When the robot's lid closes, a turning claw has to catch something on it. That something is your part.

Put the datum on the lid's underside, directly above the claw's axis; x points outward, y along the axis. The axis is 49.5 mm down. The claw is 5 mm thick, centred on y 0, with a 10 mm hub radius. When shut, its hook passes over the axis between radii 16.6 and 25 mm and must hold the lid down from there.

The lid has M4 threads at x -10.5, y ±16, for screws with 9.4 mm flanged heads. From x -4 outward a rail lies only 1.5 mm under the lid, with a gap for you from x -6 to 4 and 17 mm wide. Inward of x -5.5 there is 5.8 mm of height, as far as the lid's foam gasket at x -17. Allow 1 mm of adjustment each way. A thief's pull puts 110 N on it. 100 a year.

The claw needs a bar to hook over, and the lid needs a foot to hold it, so one strip of 2 mm stainless 304 is laser-cut and bent once. It stays bright where the claw rubs.

The leg hangs at x 0, 14 mm wide, through the rail's gap. Its window is 7 mm wide, 1 mm clear of the claw on each side, and 10 mm high. Below it is a bar 4 mm high whose top is 16.5 mm above the axis, just under the hook; its lower edge clears the hub by 2.5 mm. The pull bends the bar with 110 × 7/4 over 5.3 mm³, or 36 MPa.

The foot points inward, since 2 mm of steel would not fit over the rail. It is 44 mm long and 11 mm wide; between the screws it sees 110 × 32/4 over 7.3 mm³, 120 MPa. The leg hangs 10.5 mm beside the screws, and that twist brings it to about 145 MPa, still below the steel's yield of about 200. Its 6 mm holes give the adjustment, and the flanged heads still cover them.

CAD program (FreeCAD, mm):

```python
"""Striker. Hangs from Z = 0; its foot points to -X."""

import FreeCAD as App
import Part
from FreeCAD import Vector

CLAW_Z = 467
STRIKER_T, STRIKER_W, STRIKER_BAR, STRIKER_WINDOW = 2, 14, (12.5, 16.5), (7, 10)
STRIKER_FOOT, STRIKER_SCREW, STRIKER_HOLE_D = (16, 44), (10.5, 16), 6  # its wide holes let it be set
LID_Z = 516.5
BOTH = (1, -1)


def edges_along(box, axis):
    """The four edges of a box that are parallel to an axis."""
    return [e for e in box.Edges if abs(e.tangentAt(e.FirstParameter).dot(axis)) > 0.99]


STRIKER_LOW = CLAW_Z + STRIKER_BAR[0] - LID_Z


def striker_foot():
    x, y = STRIKER_FOOT
    plate = Part.makeBox(2 * (x - STRIKER_SCREW[0]), y, STRIKER_T, Vector(-x, -y / 2, -STRIKER_T))
    plate = plate.makeFillet(3, edges_along(plate, Vector(0, 0, 1)))
    tongue = Part.makeBox(x - 1.5 * STRIKER_T, STRIKER_W, STRIKER_T, Vector(-x, -STRIKER_W / 2, -STRIKER_T))
    foot = plate.fuse(tongue)
    for k in BOTH:
        spot = Vector(-STRIKER_SCREW[0], k * STRIKER_SCREW[1], -2 * STRIKER_T)
        foot = foot.cut(Part.makeCylinder(STRIKER_HOLE_D / 2, 3 * STRIKER_T, spot))
    return foot.removeSplitter()


def striker_leg():
    """Below its bend, with the window that the claw passes through."""
    low = CLAW_Z + STRIKER_BAR[1] - LID_Z
    leg = Part.makeBox(
        STRIKER_T, STRIKER_W, -2 * STRIKER_T - STRIKER_LOW, Vector(-STRIKER_T / 2, -STRIKER_W / 2, STRIKER_LOW)
    )
    corners = [e for e in edges_along(leg, Vector(1, 0, 0)) if abs(e.CenterOfMass.z - STRIKER_LOW) < 0.01]
    leg = leg.makeFillet(3, corners)
    window = Part.makeBox(2 * STRIKER_T, *STRIKER_WINDOW, Vector(-STRIKER_T, -STRIKER_WINDOW[0] / 2, low))
    window = window.makeFillet(0.8, edges_along(window, Vector(1, 0, 0)))
    return leg.cut(window)


t = STRIKER_T
w = STRIKER_W / 2

# The bend turns the end of the foot down into the leg
end = Part.makePolygon([
    Vector(-1.5 * t, -w, -t),
    Vector(-1.5 * t, w, -t),
    Vector(-1.5 * t, w, 0),
    Vector(-1.5 * t, -w, 0),
    Vector(-1.5 * t, -w, -t),
])
bend = Part.Face(end).revolve(Vector(-1.5 * t, 0, -2 * t), Vector(0, 1, 0), 90)

result = striker_foot().multiFuse([bend, striker_leg()]).removeSplitter()
Part.show(result)
```
